Where a sewer camera tilts in its fork, each pivot needs a housing for its bearing and seals. Distances y are from the fork's midplane.

- Fork cheek: bore 25 mm from y 43.2 to 40.3, then a lead-in that tapers from 23.9 mm to 23 mm at y 39.52, then 23 mm through to its inner face at y 37.
- Camera body: a recess 24 mm across, floor at y 32.5, mouth at y 36.5. It turns and must not touch.
- Shaft: ground to 15 mm up to y 40.1, then a 13.8 mm shoulder for the bearing's inner ring up to y 40.3, then 12 mm.
- Bearing 12 × 18 × 4, inner face at y 40.3.
- Lip seal 15 × 21 × 3 on the wet side; behind it an O-ring 15 × 1.5 on the shaft.
- An O-ring 20.5 × 1.5 seals against the fork.
- The camera swings 110° each way at 21° a second. A 100 N push on it may fall on one pivot.
- Sewage outside, 0.5 bar of nitrogen inside.
- 400 a year, two in each crawler.

Three seals and a bearing share a housing less than 10 mm long, so the walls get thin: under 1 mm round the lip seal. That, and a nose that stands in sewage, decides for 316 stainless, turned from bar.

From the wet end come the lip seal's seat, the shaft O-ring's groove and the bearing's seat. The lip seal keeps grit off the O-ring. The outer O-ring's groove lies almost over the inner one, with 1.65 mm of metal between their floors.

The head is 25.03 mm for a press fit in the fork's 25 mm bore, and its shoulder sets the depth. The spigot is 22.94 mm, so it slides and only the head is tight. The bearing seat is 2.9 mm deep; the 4 mm bearing stands out by 1.1.

The nose ends at y 33.3, 0.8 mm short of the recess floor and 0.5 mm clear all round, so water and grit must turn two corners to reach the lip.

A sharp mouth on the lip seal's seat can shave the seal's rubber as it is pressed in. So the mouth has a chamfer 0.3 mm wide and 0.6 mm deep, which leaves 0.67 mm of wall at the tip and 2.4 mm of full seat to grip the seal.

CAD program (CadQuery, mm):

```python
"""Tilt gland. Pressed into the fork, with its nose in the camera body's side. A lip seal keeps grit off the O-ring behind it; both run on the shaft's ground track. z is the brief's y, the distance from the fork's midplane."""

import cadquery as cq

GROOVE = {2: (2.6, 1.5), 1.5: (2, 1.15)}  # cord: width and depth of its groove
SEAT = {"6002": 32.01, "6902": 28.01, "6803": 26.02, "6805": 36.98, "6701": 18.01}
CHEEK_FLOOR = 43.2
TILT_BEARING_Y = 40.3
GLAND_HEAD, GLAND_SPIGOT, GLAND_NOSE, GLAND_LIP, GLAND_SHAFT_RING, GLAND_RING = 25, 23, 33.3, (21, 3), 37.3, 37.5  # the tilt pivots' seal housings
TRUNNION_TRACK = 15


def turned(profile):
    """Revolves (radius, z) corners about z."""
    return cq.Workplane("XZ").polyline(profile).close().revolve(360, (0, 0, 0), (0, 1, 0))


def ring_groove(r, root, z, cord):
    """Corners of a turned O-ring groove that starts at z."""
    return [(r, z), (root, z), (root, z + GROOVE[cord][0]), (r, z + GROOVE[cord][0])]


head, spigot, bore, lip, floor = GLAND_HEAD / 2 + 0.015, GLAND_SPIGOT / 2 - 0.03, TRUNNION_TRACK / 2 + 0.1, GLAND_LIP[0] / 2, GLAND_NOSE + GLAND_LIP[1]
seat, deep = SEAT["6701"] / 2, GROOVE[1.5][1]

result = turned([
    (lip + 0.3, GLAND_NOSE),
    (spigot, GLAND_NOSE),
    *ring_groove(spigot, GLAND_SPIGOT / 2 - deep, GLAND_RING, 1.5),
    (spigot, TILT_BEARING_Y),
    (head - 0.2, TILT_BEARING_Y),
    (head, TILT_BEARING_Y + 0.2),
    (head, CHEEK_FLOOR),
    (seat + 0.3, CHEEK_FLOOR),
    (seat, CHEEK_FLOOR - 0.3),
    (seat, TILT_BEARING_Y),
    (bore, TILT_BEARING_Y),
    *ring_groove(bore, 8.7, GLAND_SHAFT_RING, 1.5)[::-1],
    (bore, floor),
    (lip, floor),
    (lip, GLAND_NOSE + 0.6),
])  # ends with the lip seal's lead-in
```
